One half of a car connector's handle, split along its middle plane, for a gloved hand outdoors. From the nose's 63 mm shoulder, with x forward and y up, the nose brings a 56.8 mm neck 3.6 mm long, a 60.8 mm flange to x = -6, and a 51.4 mm skirt to x = -30 with a rubber wire seal in its end; all have a flat on top. A 16 mm cable leaves at (-145.5, -49.1), 40 degrees below the axis, in a boot that needs a 20 mm hole. Its clamp, 22 mm inside, has screws 11.5 mm either side. The other half brings 2.9 × 13 mm screws at (-39, -20), (-46, 17.5), (-145, -32) and (-128.5, -51.4), with 10 mm left to bite. A 1.2 mm cap cord is knotted inside. Plugging takes up to 80 N, cable pull up to 200 N, and rain may enter.

The shell's front wall closes round the nose's neck. Plugging in presses the shoulder on that wall, unplugging pulls the flange against it from behind, and no screw carries the 80 N. Flame-retardant PC, moulded 3 mm thick, takes knocks. The grip narrows to about 31 × 33.5 mm for a gloved hand.

The mould opens across the middle plane. The nose's flat would lie along that pull, so its seat leans by 3 degrees. One rib surrounds the skirt, and a second stands behind the wire seal and keeps it in.

The cable lies in a saddle between two posts, which take the clamp's screws and the 200 N pull. Four bosses with 2.55 mm pilot holes receive the other half's screws. A lip 1.2 mm thick and 1.5 mm high aligns the halves. The seam isn't sealed, so water in the grip leaves through a 2.5 mm drain at the tail's lowest point. Water that enters round the nose can't reach that drain, as the floor there lies about 17 mm below the hump in the grip. It leaves through a second 2.5 mm drain on the seam, through the belly at x = -10, with the lip cut away there. The two ribs would dam it, so each has a notch at its foot, 1.25 mm deep from the seam and below the skirt, where it frees neither skirt nor seal. The other half's designer is asked for the same half drain and notches, which makes all of them 2.5 mm wide. The cord's hole is shared across the seam, so its knot is simply laid in.

CAD program (build123d, mm):

```python
"""Near shell."""

from functools import cache
from math import cos, radians, sin, sqrt, tan
from build123d import *

WALL, DRAFT, CABLE = 3, 0.6, 16
PILOT_HOLE = 2.55
SCREW_BOSS = 6.4
ENTRY_D = 20
CLAMP_W = 8
CLAMP_EAR = 2
CLAMP_SCREWS = [(-11.5, 0), (11.5, 0)]
FLAT = 7
SOCKET_BACK = -6
NECK_R = 28.4
NECK_L = 3.6
NECK_PLAY = 0.15
SKIRT_IN = 23.7
SKIRT_OUT = 25.7
SKIRT_END = -30
NECK_FLAT = FLAT + 0.5
EYE_HOLE = 2
HANDLE = [(1, 0, 0, 28, 35, 35, 2.8, 2), (-14, 0, 0, 27.5, 34.5, 34, 2.7, 2), (-28, 0, 0, 26, 33.5, 31.5, 2.6, 2),
          (-42, 0, 3, 24.5, 26, 26.5, 2.5, 2), (-56, 0, 9, 22, 19, 20.5, 2.5, 2.1), (-72, -2, 18, 18.5, 16.5, 17, 2.5, 2.3),
          (-89, -8, 27, 17, 16.5, 15.5, 2.5, 2.5), (-107, -18.5, 34, 17.5, 17.5, 15.5, 2.7, 2.7),
          (-127, -33.5, 40, 18.5, 18.5, 15.5, 3, 3), (-146.5, -50, 40, 18.5, 18.5, 15.5, 3, 3)]
TAIL = Location((-145.5, -49.1, 0), (0, 0, 130))  # the cable leaves along its +y
GRIP_CLAMP = TAIL * Pos(0, -22)
DRAIN, DRAIN_D = TAIL * Pos(-13.8, 0), 2.5  # at the lowest point of the plugged-in handle
NOSE_DRAIN = Location((-10, -33, 0))  # for water that the hump in the grip keeps from the other drain
NOSE_SEAT = Rot(0, 90, 0)
SHELL_SCREWS = [(-39, -20), (-46, 17.5), *[tuple((TAIL * Pos(x, -11.5)).position)[:2] for x in (-12.7, 12.7)]]
LAP = 1.5
SHUT_OFF = 3
CORD = Location((-34.5, -29.5, 0), (90, -15, 0))
ON = (Align.CENTER, Align.CENTER, Align.MIN)
CUT = Mode.SUBTRACT


def pegs(spots, d, z0, z1, draft=0, mode=Mode.ADD):
    """Bosses or holes, d across at z0, that narrow by their draft toward z1."""
    with Locations(*[Location((x, y, z0), (0 if z1 > z0 else 180, 0, 0)) for x, y in spots]):
        high = abs(z1 - z0)
        if draft:
            return Cone(d / 2, d / 2 - high * tan(radians(draft)), high, align=ON, mode=mode)
        return Cylinder(d / 2, high, align=ON, mode=mode)


def pilots(spots, z0, z1):
    """Cored holes for tapping screws."""
    return pegs(spots, PILOT_HOLE, z0, z1, DRAFT, CUT)


def cradle(floor):
    """Two bosses and a saddle for a cable along y."""
    with BuildPart() as seat:
        with BuildSketch():
            Rectangle(2 * CLAMP_SCREWS[1][0], 2)
        extrude(amount=floor)
        draft(seat.faces().filter_by(Axis.Y), Plane.XY, DRAFT)
        pegs(CLAMP_SCREWS, SCREW_BOSS, CLAMP_EAR, floor, -DRAFT)
        Cylinder(CABLE / 2 + 0.1, CLAMP_W, rotation=(90, 0, 0), mode=CUT)
    return seat.part


def handle_section(row, inset):
    x, y, slope, back, belly, wide, *full = row
    quarter = lambda high, n: [((high - inset) * cos(radians(a)) ** (2 / n), (wide - inset) * sin(radians(a)) ** (2 / n)) for a in (20, 45, 70)]
    points = [(back - inset, -0.5), *quarter(back, full[0]), (0, wide - inset), *[(-h, z) for h, z in quarter(belly, full[1])[::-1]], (inset - belly, -0.5)]
    across = Plane((x, y, 0), (-sin(radians(slope)), cos(radians(slope)), 0), (cos(radians(slope)), sin(radians(slope)), 0))
    with BuildSketch(across) as section:
        with BuildLine():
            ends = [Vector(-0.04, way) * points[k][1] for way, k in ((1, 1), (-1, -2))]
            add(Edge.make_spline([Vector(p) for p in points], ends, parameters=list(range(len(points))), scale=False))
            Line(points[-1], points[0])
        make_face()
    return section.sketch


def doubled(rows):
    """The rows with one more, on a smooth curve, between each two."""
    ends = [[2 * p - q for p, q in zip(a, b)] for a, b in (rows[:2], rows[:-3:-1])]
    run = [ends[0], *rows, ends[1]]
    between = [[(9 * (b + c) - a - d) / 16 for a, b, c, d in zip(*run[k:k + 4])] for k in range(len(rows) - 1)]
    return [row for pair in zip(rows, between) for row in pair] + [rows[-1]]


@cache
def handle_half(inset):
    """Half of the handle as a solid, that far under its skin."""
    with BuildPart() as half:
        loft([handle_section(row, inset) for row in doubled(HANDLE)])
        split(bisect_by=Plane.XY)
        lean = -tan(radians(DRAFT))
        split(bisect_by=Plane((-inset - NECK_PLAY, 0, 0), z_dir=(-1, 0, lean)))
        split(bisect_by=Plane(TAIL * Plane((0, -inset, 0), z_dir=(0, -1, lean)).location))
        if not inset:
            for end, radius in ((0, 2), (-1, 1.2)):
                fillet(half.faces().filter_by(GeomType.PLANE).sort_by(Axis.X)[end].edges().filter_by(GeomType.BSPLINE).sort_by(Axis.Z)[-1], radius)
    return half.part


def handle_outline(inset):
    return handle_half(inset).faces().filter_by(Plane.XY)[0]


def shell_seat(r, z0, z1, flat=FLAT):
    """Room for a Type 2 outline in the shells; its flat leans from the parting."""
    lean = tan(radians(SHUT_OFF))
    ridge = r - flat + lean * (sqrt(r ** 2 - (r - flat) ** 2) - 2)
    with BuildSketch(Plane.XY.offset(z0)) as outline:
        Polygon((0, ridge), (-2 * r, ridge - 2 * r * lean), (0, -4 * r), (2 * r, ridge - 2 * r * lean), align=None)
        Circle(r, mode=Mode.INTERSECT)
    return extrude(outline.sketch, z1 - z0, (0, 0, 1))


@cache
def handle_shell(boss):
    """What both shells have in common."""
    with BuildPart() as nose_room:
        shell_seat(NECK_R + NECK_PLAY, 1, -NECK_L, NECK_FLAT)
        shell_seat(SKIRT_OUT + 0.3, SOCKET_BACK, SKIRT_END)
        shell_seat(SKIRT_IN - 2.5, SKIRT_END, SKIRT_END - 3)
    with BuildPart() as shell:
        with BuildSketch():  # ribs round the nose's skirt and behind the wire seal
            with Locations((SKIRT_END + 8, 0), (SKIRT_END - 1.2, 0)):
                Rectangle(1.6, 80)
        extrude(amount=40, taper=-DRAFT)
        with Locations((SKIRT_END + 4, -SKIRT_OUT, 0)):  # notches that let water past both ribs to the nose's drain
            Box(16, 20, DRAIN_D, align=(Align.CENTER, Align.MAX, Align.CENTER), mode=CUT)
        pegs(SHELL_SCREWS, boss, 0, 40, -DRAFT)
        add(handle_half(WALL / 2), mode=Mode.INTERSECT)
        with Locations(CORD):
            Cone(4, 1.5, 3.2, 180, align=(Align.CENTER, Align.MIN, Align.MIN))
        add(handle_half(0) - handle_half(WALL))
        add(nose_room.part.moved(NOSE_SEAT), mode=CUT)
        for place, d in ((TAIL, ENTRY_D), (DRAIN, DRAIN_D), (NOSE_DRAIN, DRAIN_D)):
            with Locations(place):
                Cylinder(d / 2, 2 * WALL + 2, rotation=(90, 0, 0), mode=CUT)
        with BuildSketch():  # sunk panel on the back
            with BuildLine():
                ThreePointArc((-4, 13.5), (-35, 15), (-72, 19.5))
                Polyline((-72, 19.5), (-72, 40), (-4, 40), (-4, 13.5))
            make_face()
        add(extrude(amount=40, both=True, mode=Mode.PRIVATE) - handle_half(0.4), mode=CUT)
        with Locations(CORD):  # the cord is knotted behind this hole
            Cylinder(EYE_HOLE / 2, 8, mode=CUT)
    return shell.part


with BuildPart() as shell:
    add(handle_shell(SCREW_BOSS + 0.6))
    extrude(handle_outline(1.7) - handle_outline(WALL - 0.1), LAP, (0, 0, -1))
    for place, d in ((TAIL, ENTRY_D), (DRAIN, DRAIN_D), (NOSE_DRAIN, DRAIN_D)):
        with Locations(place):
            Box(d, 2 * WALL + 2, LAP, align=(Align.CENTER, Align.CENTER, Align.MAX), mode=CUT)
    with Locations(CORD):
        Box(EYE_HOLE, LAP, 8, align=(Align.CENTER, Align.MAX, Align.CENTER), mode=CUT)
    Box(2 * NECK_L, 80, LAP, align=(Align.CENTER, Align.CENTER, Align.MAX), mode=CUT)
    add(cradle(-16).moved(GRIP_CLAMP * Rot(0, 180, 0)) - (extrude(handle_outline(0), 20, (0, 0, 1), mode=Mode.PRIVATE) - handle_half(WALL / 2)))
    pilots([tuple((GRIP_CLAMP * Pos(*s)).position)[:2] for s in CLAMP_SCREWS], -CLAMP_EAR, 11)
    for spot, depth in zip(SHELL_SCREWS, (15, 16, 10.5, 10.5)):
        pilots([spot], 0, depth)

result = shell.part
```
